- Grips one end of an open toothed belt on a moving plate. The same part must serve a travel axis and a lift.
- Belt: HTD 5M, 20 wide, steel cords; its back lies on the plate's face, z = 0, teeth away from the plate.
- Plate: 12 thick, with recesses 5 deep from x = 10 to 20.5 on both sides of the belt. Each part has half of their 65 mm length.
- M4 screws come through the plate at x = ±16, 15.5 mm from the middle of that length.
- On the teeth's side, the lift leaves a channel 25 wide and 9.5 deep.
- Pull: 400 N peak along the belt.
- Occasional splashes.
- 160 a year.

The channel is narrower than the screws' spacing, so the clamp becomes a top hat: a base 23.6 wide and 7 deep in the channel, and ears 40 across in the plate's recesses. That leaves 0.7 mm beside the base and 2.5 mm under it.

It is 6061, milled from bar in two set-ups. Five grooves at 5 mm pitch hold the teeth, 80 N each at the peak. The clamp is 27 long. The cutter leaves the grooves' ends round. With an overall length of 20.2 mm, a groove would be only 1.1 mm wide at the belt's edge and nip the corners of the teeth, which are about 3 wide. So the grooves are 22.4 mm long, and the cutter runs into the ears' inner faces; at the belt's edge they are 3.1 mm wide, which lets the teeth in.

A way 20.4 wide guides the belt. Beside it only 1.6 mm joins each ear to the base, and the grooves leave 0.6 mm of that at their ends. Even 0.6 mm all along the 27 mm would see only 400 / (2 × 0.6 × 27) = 12.3 MPa in shear. The ears are tapped M4, so the screws tighten from the plate's open side.

The model, in CadQuery:

```python
"""Belt clamp. The belt's back lies on the plate at z = 0, and its teeth in the grooves.

y = 0 is the clamp's inner end, 2 mm from the middle of the recesses' length.
"""

import cadquery as cq

BELT_W = 20
BELT_PITCH = 5
PULLEY_D = 30.7
BELT_R = 17
BELT_T = BELT_R - PULLEY_D / 2
CLAMP_W, CLAMP_EAR, CLAMP_BASE, CLAMP_TEETH, CLAMP_GROOVE = 40, 5, (23.6, 7), 5, (3.2, 2.2)  # a top hat round the belt
CLAMP_HOLE_X = 16
CLAMP_L, CLAMP_WAY = CLAMP_TEETH * BELT_PITCH + 2, BELT_W + 0.4


def block(width, z0, z1):
    return cq.Workplane("XY", origin=(0, 0, z0)).box(width, CLAMP_L, z1 - z0, centered=(True, False, False))


top = cq.Workplane("XY", origin=(0, CLAMP_L / 2, CLAMP_EAR))

# the cutter runs into the ears, so that the grooves' round ends clear the teeth's corners
grooves = (
    top.rarray(1, BELT_PITCH, 1, CLAMP_TEETH)
    .slot2D(BELT_W + 2.4, CLAMP_GROOVE[0])
    .extrude(-(CLAMP_EAR + BELT_T + CLAMP_GROOVE[1]))
)
holes = top.pushPoints([(-CLAMP_HOLE_X, 0), (CLAMP_HOLE_X, 0)]).circle(4 / 2).extrude(-CLAMP_EAR)

clamp = (
    block(CLAMP_W, 0, CLAMP_EAR)
    .union(block(CLAMP_BASE[0], -CLAMP_BASE[1], 0))
    .cut(block(CLAMP_WAY, -BELT_T, CLAMP_EAR))
    .cut(grooves)
    .cut(holes)
)

result = clamp
```
